A motor reads its shaft angle with a magnet that turns in front of a sensor board. Design the piece that carries the magnet on the shaft. The shaft's end face is z = 0, and z points towards the board.

- Shaft tail: steel, 29.97 mm across, with three M3 threads, 7 mm deep, on a 10 mm radius
- Magnet: 10 mm across, 3 mm thick, magnetised across its diameter, centred on the axis
- Board: front face at z = 12.5 mm; it needs 2.5 mm to the magnet's face
- Magnetic steel must stay at least 5 mm behind the magnet; stainless screws may come closer.
- Fixed housing round the hub: 38 mm bore
- Speed: up to 7,500 rpm both ways; warm, dry and closed in
- 2,000 a year

Brass is the choice because it is not magnetic: the magnet's field reaches the sensor without being drawn into its carrier. It also turns quickly from bar.

The magnet's face must lie at z = 10 mm. A 3 mm disc on the shaft's end carries a 7 mm nose, and the pocket in its tip is as deep as the magnet, which sits flush. That leaves 7 mm of brass between the magnet and the shaft. The pocket is 10.1 mm across for glue, with a 1.7 mm wall that holds the magnet at speed.

A 4 mm sleeve with a 30 mm bore fits over the tail and centres the hub, so the screws only clamp. The nose is 13.5 mm across, which leaves about 0.5 mm to the heads of the M3 screws. The outside is 36 mm, 1 mm clear of the housing all round.

CAD program (CadQuery, mm):

```python
"""Encoder hub. Sits over the shaft's tail, whose end face is z = 0."""

import math
import cadquery as cq

LEAD_IN = 1  # chamfer on seats and spigots
CLEARANCE = {3: 3.4, 4: 4.5, 5: 5.5, 6: 6.6, 10: 11}
TAIL_D = 30
HUB_D, HUB_SLEEVE_L, HUB_DISC_T, HUB_NOSE_D, HUB_NOSE_L, HUB_SCREW_R = 36, 4, 3, 13.5, 7, 10
HUB_SCREWS = (0, 120, 240)
MAGNET_D, MAGNET_T, MAGNET_PLAY = 10, 3, 0.1


def polar(r, degrees):
    return r * math.cos(math.radians(degrees)), r * math.sin(math.radians(degrees))


def turned(points):
    """A round piece from its half section (radius, z)."""
    return cq.Workplane("XZ").polyline(points).close().revolve(360, (0, 0, 0), (0, 1, 0))


nose, pocket = HUB_DISC_T + HUB_NOSE_L, (MAGNET_D + MAGNET_PLAY) / 2
hub = turned([
    (0, 0), (TAIL_D / 2, 0), (TAIL_D / 2, -HUB_SLEEVE_L + LEAD_IN / 2), (TAIL_D / 2 + LEAD_IN / 2, -HUB_SLEEVE_L), (HUB_D / 2, -HUB_SLEEVE_L),
    (HUB_D / 2, HUB_DISC_T - LEAD_IN / 2), (HUB_D / 2 - LEAD_IN / 2, HUB_DISC_T), (HUB_NOSE_D / 2, HUB_DISC_T), (HUB_NOSE_D / 2, nose),
    (pocket + 0.3, nose), (pocket, nose - 0.3), (pocket, nose - MAGNET_T), (0, nose - MAGNET_T),
])
screw_holes = (
    cq.Workplane("XY")
    .pushPoints([polar(HUB_SCREW_R, a) for a in HUB_SCREWS])
    .circle(CLEARANCE[3] / 2)
    .extrude(HUB_DISC_T)
)

result = hub.cut(screw_holes)
```
